The front of a solenoid pilot feeds 10 bar air to a seat that an armature's rubber pad shuts with 0.8 N, and holds a button for lifting the armature by hand. From the armature's axis and the seam with the coil, the valve's cap is 10 mm below, with M3 threads 6.8 mm forward at ±4.85 mm, exhaust, supply and outlet ports 4.4, 8.2 and 12 mm forward under a three-loop gasket, and a seat 15.4 mm wide that ends 15.5 mm forward; the pad rests 2 mm forward, the guide tube's 8.6 mm rim 2 mm back, with a 7 × 1 mm O-ring on a 7.2 mm step behind it, and exhaust returns from the coil 5.9 mm below. The 4 mm button, 3.3 mm forward, has an O-ring, a 1 × 8 mm stop pin 7.5 mm up and a spring standing 0.9 mm up, and is pushed sideways by its cone; 100,000 a year, -5 to 50 °C.

The armature's lift depends on the distance from the guide tube's rim to the supply seat. One mould core forms both faces, 3.95 mm apart, so little scatter can arise between them. The housing is injection moulded in PA6-GF30, with slides for the top and the sole.

The seat has a 0.6 mm hole and a 0.75 mm rim. At 10 bar that gives 0.44 mm² × 1 = 0.44 N, which the 0.8 N on the pad holds shut.

A spigot 11 mm across enters the coil. A smaller round, merged with it below, carries the exhaust duct, so one ultrasonic weld rings both tube and duct and shuts the exhaust in; the tube's O-ring holds the 10 bar. The coil's socket is the same size as the spigot, so plain walls would leave nothing between them to melt, and the weld couldn't be relied on to seal. The spigot and its lower round therefore carry a shear bead, 0.2 mm proud all round and 1.5 mm long from the seam. The 3.5 mm of plain spigot ahead of it guides the coil before the bead starts to melt.

The button's bore is 4.2 mm, where air lifts the button with 13.9 N against its pin. The pin's hole is drilled from the seam, and the coil shuts it. Lower down, a flat in the bore backs the button against its cone's thrust.

Under the sole, two spigots stand in the gasket's outer loops and back its webs against the supply pressure.

The part in FreeCAD (millimetres):

```python
"""Pilot housing."""

import math
import FreeCAD as App
import Part
from FreeCAD import Vector

DRAFT = 0.5
EDGE_R = 0.3
GROOVE_W = 1.5
GROOVE_H = 1.5
CORD_W = 0.85
SLOPE = 3
TIGHT = 0.1
DECK = 37
PILOT_Z = 47
PILOT_W = 15
HOUSING_L = 15.3
TOP = 9.5
SOLE, NOTCH_W, NOTCH_H = DECK - PILOT_Z, 3, 1.6
SCREW_X, SCREW_Y, SCREW_SEAT, HEAD_ROOM, SCREW_HOLE = 6.8, 4.85, 5.8, 5.8, 3.6  # ISO 15218: two M3, 9.7 apart
DUCT_D, RISER_D, DUCT_PITCH, INLET_X = 1.6, 1.4, 3.8, 8.2  # three ports after ISO 15218, places assumed
EXHAUST_X, OUTLET_X = INLET_X - DUCT_PITCH, INLET_X + DUCT_PITCH
OUTLET_Z = 3
EXHAUST_Z = -5.9
EXHAUST_D = 1.2
ORIFICE = 0.6
SEAT_D = 0.75
CHAMBER_D, CHAMBER_X, GLAND_D, LEDGE_W, LEDGE_Z = 8, 4.5, 8.8, 2.4, 0.9
COLLAR_D, COLLAR_L, KEEL_D, KEEL_Z, WELD_GAP = 11, 5.1, 4.6, -5, 0.1
BEAD, BEAD_L = 0.2, 1.5  # the weld's shear bead: how far it stands proud, and its length from the seam
BUTTON_X = 3.3
BUTTON_BORE = 5
BARREL_D = 4
BARREL_BORE = 4.2
BUTTON_GROOVE = 1.3
BUTTON_SEAL_Z = 5.6
PIN_D = 1
PIN_L = 8
PIN_Z = 7.5
PUSH = 0.7
ARM_X = 2
PEG_Z = LEDGE_Z + PUSH
HEEL_Z = BUTTON_SEAL_Z - BUTTON_GROOVE / 2 - PUSH
BITE = 0.05
NOZZLE_H = 0.3
TUBE_X = -2


def along_x(d, x0, x1, z=0):
    return Part.makeCylinder(d / 2, abs(x1 - x0), Vector(min(x0, x1), 0, z), Vector(1, 0, 0))


def along_z(d, z0, z1, x=0, y=0):
    return Part.makeCylinder(d / 2, abs(z1 - z0), Vector(x, y, min(z0, z1)))


def cored(d, start, way, length):
    """A moulded round, d across at its start and drafted from there."""
    return Part.makeCone(d / 2, d / 2 - length * math.tan(math.radians(DRAFT)), length, start, way)


def cored_x(d, x0, x1, y=0, z=0):
    return cored(d, Vector(x0, y, z), Vector(x1 - x0, 0, 0), abs(x1 - x0))


def cored_z(d, z0, z1, x=0, y=0):
    return cored(d, Vector(x, y, z0), Vector(0, 0, z1 - z0), abs(z1 - z0))


def lead_in(mouth, bore, start, way):
    return Part.makeCone(mouth / 2, bore / 2, SLOPE * (mouth - bore) / 2, start, way)


def brick(x0, x1, width, z0, z1, y=0):
    return Part.makeBox(x1 - x0, width, z1 - z0, Vector(x0, y - width / 2, z0))


def line(a, b):
    return Part.LineSegment(a, b).toShape()


def arc(a, b, c):
    return Part.Arc(a, b, c).toShape()


def slot_wire(x, y0, y1, r, z):
    """A slot along y, with its end centres at y0 and y1."""
    a, b = Vector(x - r, y0, z), Vector(x + r, y0, z)
    c, d = Vector(x + r, y1, z), Vector(x - r, y1, z)
    return Part.Wire([
        arc(a, Vector(x, y0 - r, z), b),
        line(b, c),
        arc(c, Vector(x, y1 + r, z), d),
        line(d, a),
    ])


def rounded_wire(x, y, length, width, r, z):
    """A rectangle with rounded corners, centred on x, y."""
    u, v = length / 2, width / 2
    k = r * (1 - math.sqrt(0.5))

    def at(px, py):
        return Vector(x + px, y + py, z)

    return Part.Wire([
        line(at(r - u, -v), at(u - r, -v)),
        arc(at(u - r, -v), at(u - k, k - v), at(u, r - v)),
        line(at(u, r - v), at(u, v - r)),
        arc(at(u, v - r), at(u - k, v - k), at(u - r, v)),
        line(at(u - r, v), at(r - u, v)),
        arc(at(r - u, v), at(k - u, v - k), at(-u, v - r)),
        line(at(-u, v - r), at(-u, r - v)),
        arc(at(-u, r - v), at(k - u, k - v), at(r - u, -v)),
    ])


def pilot_block(length, z0, z1):
    """A block, 15 wide at the seam and drafted away from it."""
    near = PILOT_W / 2
    far = near - length * math.tan(math.radians(DRAFT))
    outline = Part.makePolygon([
        Vector(0, -near, z0),
        Vector(length, -far, z0),
        Vector(length, far, z0),
        Vector(0, near, z0),
        Vector(0, -near, z0),
    ])
    block = Part.Face(outline).extrude(Vector(0, 0, z1 - z0))
    return block.makeFillet(EDGE_R, block.Edges)


def collar(length, proud=0):
    """The housing's spigot in the coil; its weld rings both the guide tube and the exhaust duct"""
    spigot = cored_x(COLLAR_D + 2 * proud, 0, -length)
    keel = cored_x(KEEL_D + 2 * proud, 0, -length, z=KEEL_Z)
    keel.rotate(Vector(0, 0, KEEL_Z), Vector(1, 0, 0), 180)  # keeps the seam edge inside the spigot
    return spigot.fuse(keel).removeSplitter()


def pilot_passages():
    """Armature chamber and ducts; one core forms the guide tube's shoulder and the supply seat"""
    seat = ARM_X - BITE
    core = along_x(GLAND_D, -COLLAR_L, TUBE_X).multiFuse([
        lead_in(GLAND_D + 0.6, GLAND_D, Vector(-COLLAR_L, 0, 0), Vector(1, 0, 0)),
        cored_x(CHAMBER_D, TUBE_X, CHAMBER_X),
    ])
    ledge = brick(seat + NOZZLE_H, CHAMBER_X, LEDGE_W, -CHAMBER_D, LEDGE_Z)  # a ledge carries the seat and the button's spring
    nozzle = Part.makeCone(SEAT_D / 2, SEAT_D / 2 + NOZZLE_H, NOZZLE_H, Vector(seat, 0, 0), Vector(1, 0, 0))
    core = core.cut(ledge.fuse(nozzle))
    return core.multiFuse([
        along_x(ORIFICE, 0, INLET_X),
        cored_x(DUCT_D, CHAMBER_X, OUTLET_X + 1, z=OUTLET_Z),
        cored_x(EXHAUST_D, -COLLAR_L, EXHAUST_X + 0.5, z=EXHAUST_Z),
    ])


def screw_pockets():
    half = PILOT_W / 2 - SCREW_Y
    r = HEAD_ROOM / 2
    growth = TOP * math.tan(math.radians(DRAFT))
    pockets = []
    for s in (-1, 1):
        y0, y1 = s * PILOT_W / 2 - half, s * PILOT_W / 2 + half
        pockets.append(Part.makeLoft([
            slot_wire(SCREW_X, y0, y1, r, SCREW_SEAT),
            slot_wire(SCREW_X, y0, y1, r + growth, SCREW_SEAT + TOP),
        ], True, True))
    return pockets


def gasket_groove():
    r = (DUCT_PITCH + GROOVE_W) / 2
    u = DUCT_PITCH / 2
    v = math.sqrt(r ** 2 - u ** 2)

    def at(x, y):
        return Vector(INLET_X + x, y, SOLE)

    outline = Part.Wire([
        arc(at(-u, v), at(-DUCT_PITCH - r, 0), at(-u, -v)),
        arc(at(-u, -v), at(0, -r), at(u, -v)),
        arc(at(u, -v), at(DUCT_PITCH + r, 0), at(u, v)),
        arc(at(u, v), at(0, r), at(-u, v)),
    ])
    groove = Part.Face(outline).extrude(Vector(0, 0, GROOVE_H))
    for x in (EXHAUST_X, OUTLET_X):  # two spigots hold the gasket and back its webs against the supply
        groove = groove.cut(along_z(DUCT_PITCH - CORD_W + TIGHT, SOLE, SOLE + GROOVE_H, x))
    return groove


def housing_moulding():
    floor = PIN_Z - PUSH - 0.1
    body = pilot_block(HOUSING_L, SOLE, TOP)
    for pocket in screw_pockets():
        body = body.cut(pocket)
    for s in (-1, 1):
        body = body.cut(cored_z(SCREW_HOLE, SCREW_SEAT, SOLE, SCREW_X, s * SCREW_Y))
        body = body.cut(brick(SCREW_X - NOTCH_W / 2, SCREW_X + NOTCH_W / 2, 1, SOLE, SOLE + NOTCH_H, y=s * PILOT_W / 2))  # prising notch
    # armature chamber, button bore and ducts
    body = body.fuse(collar(COLLAR_L - WELD_GAP)).removeSplitter()
    body = body.fuse(collar(BEAD_L, BEAD)).removeSplitter()  # shear bead, which melts into the coil's socket
    body = body.cut(pilot_passages())
    body = body.cut(along_z(BUTTON_BORE, floor, TOP, BUTTON_X))
    body = body.cut(lead_in(BARREL_BORE + 0.4, BARREL_BORE, Vector(BUTTON_X, 0, floor), Vector(0, 0, -1)))
    # below the seal's travel, a flat backs the button against its cone's thrust
    flat = brick(BUTTON_X + BARREL_D / 2, BUTTON_X + BARREL_BORE, 2 * BARREL_BORE, PEG_Z - 1, HEEL_Z)
    body = body.cut(along_z(BARREL_BORE, PEG_Z, floor, BUTTON_X).cut(flat))
    for x, z in ((EXHAUST_X, EXHAUST_Z), (INLET_X, 0), (OUTLET_X, OUTLET_Z)):
        body = body.cut(cored_z(RISER_D, SOLE, z, x))
    body = body.cut(gasket_groove())
    # coring
    depth = TOP - SOLE - 2
    inset = depth * math.tan(math.radians(DRAFT))
    for y in (-4.8, 4.8):
        body = body.cut(Part.makeLoft([
            rounded_wire(12.3, y, 3.2, 2.6, 0.8, SOLE),
            rounded_wire(12.3, y, 3.2 - 2 * inset, 2.6 - 2 * inset, 0.8 - inset, SOLE + depth),
        ], True, True))
    return body


result = housing_moulding().cut(along_x(PIN_D, 0, PIN_L, z=PIN_Z))  # for the button's stop pin, which the coil shuts in
Part.show(result)
```
